Background: a flat motor turns this part, which swings a shaker's carrier round a 4 mm circle at up to 1,200 rpm. The datum is the top of the motor's rotor.

- Motor shaft: 5 mm, 8.5 mm long, with a flat 2 mm from its axis; torque 50 N·mm.
- Carrier bearing: 608 (8 × 22 × 7 mm), 2 mm off the shaft's axis, from 13 to 20 mm up. It must be held from above, and slide on by hand.
- The bearing pulls sideways with 12 N.
- Counterweight: a half ring of 8.4 mm inner radius on two M3 screws at (±9, −9), with the bearing's offset along +y. Its underside is 3.5 mm up.
- The carrier's underside is 12 mm up, with a 19 mm hole round the bearing's axis.
- The height on the shaft must be adjustable at assembly.
- 3,000 a year.

Everything here is round about one of two axes, so the hub is turned from free-cutting steel: the body first, then the pin in jaws set 2 mm off centre. It is blackened.

A 32 mm flange, 3 mm thick, carries the counterweight on two M3 threads. The 16 mm body stops 0.7 mm short of the carrier. Above it an 11 mm collar faces the bearing's inner ring, and the 7.99 mm pin lets the bearing slide on. A groove of 7.6 mm diameter takes a standard 8 mm circlip, which holds the carrier down. The 12 N acts 3.7 mm from the pin's root, which is only about 1 MPa, so the bearing sets the diameter.

The 5 mm bore is 9.5 mm deep, longer than the shaft's reach. With the underside 0.5 mm above the rotor, the hub can be set to height before an M3 set screw is tightened on the shaft's flat. The flat carries the torque.

The part in OpenSCAD (millimetres):

```openscad
// Eccentric hub. z = 0 is its underside, 0.5 above the rotor's top;
// BALLAST_Z, MOTOR_Z, HUB_Z, CARRIER_Z and BEARING_Z are heights above the bench.

$fn = 96;

THROW = 2;
BALLAST_Z = 14;
BALLAST_T = 8;
MOTOR_Z = BALLAST_Z + BALLAST_T;
MOTOR_H = 18;
SHAFT_D = 5;
BIG = [8, 22, 7];
SLIP = 0.01;
HUB_PIN = BIG[0] - SLIP;
HUB_Z = MOTOR_Z + MOTOR_H + 0.5;  // clear of the rotor, so that the hub is set to the carrier's height
FLANGE_D = 32;
FLANGE_T = 3;
HUB_D = 16;
SET_Z = 6.3;
FLAT_TURN = -60;  // the set screw faces between two of the three cranks that guide the carrier
WEIGHT_SCREWS = [[-9, -9], [9, -9]];
CARRIER_Z = 52;
CARRIER_T = 8;
BEARING_Z = CARRIER_Z + CARRIER_T - BIG[2];
HUB_SEAT = BEARING_Z - HUB_Z - 0.2;  // 0.2 below the bearing, which rubber seats under the carrier press up against the circlip
HUB_H = HUB_SEAT + BIG[2] + 2.5;
HUB_BODY_H = HUB_SEAT - 1.5;
HUB_COLLAR_D = 11;
BORE_L = 9.5;
GROOVE_D = 7.6;  // DIN 471
GROOVE_W = 0.9;
GROOVE_Z = HUB_SEAT + BIG[2] + 0.1;
EDGE = 0.4;
eps = 0.01;

module pin() {
    cylinder(d = HUB_PIN, h = HUB_H - EDGE);
    translate([0, 0, HUB_H - EDGE])
        cylinder(r1 = HUB_PIN / 2, r2 = HUB_PIN / 2 - EDGE, h = EDGE);
}

module groove() {
    translate([0, 0, GROOVE_Z])
        linear_extrude(GROOVE_W)
            difference() {
                circle(r = BIG[0]);
                circle(d = GROOVE_D);
            }
}

module hub() {
    difference() {
        union() {
            cylinder(d = FLANGE_D, h = FLANGE_T);
            cylinder(d = HUB_D, h = HUB_BODY_H);
            translate([0, THROW, 0]) {
                cylinder(d = HUB_COLLAR_D, h = HUB_SEAT);
                pin();
            }
        }
        translate([0, THROW, 0])
            groove();
        translate([0, 0, -eps])
            cylinder(d = SHAFT_D, h = BORE_L + eps);
        for (p = WEIGHT_SCREWS)
            translate([p[0], p[1], -eps])
                cylinder(r = 1.5, h = FLANGE_T + 2 * eps);  // M3
        rotate([0, 0, FLAT_TURN])
            translate([0, 0, SET_Z])
                rotate([-90, 0, 0])
                    cylinder(r = 1.5, h = HUB_D);  // M3 set screw on the shaft's flat
    }
}

hub();
```
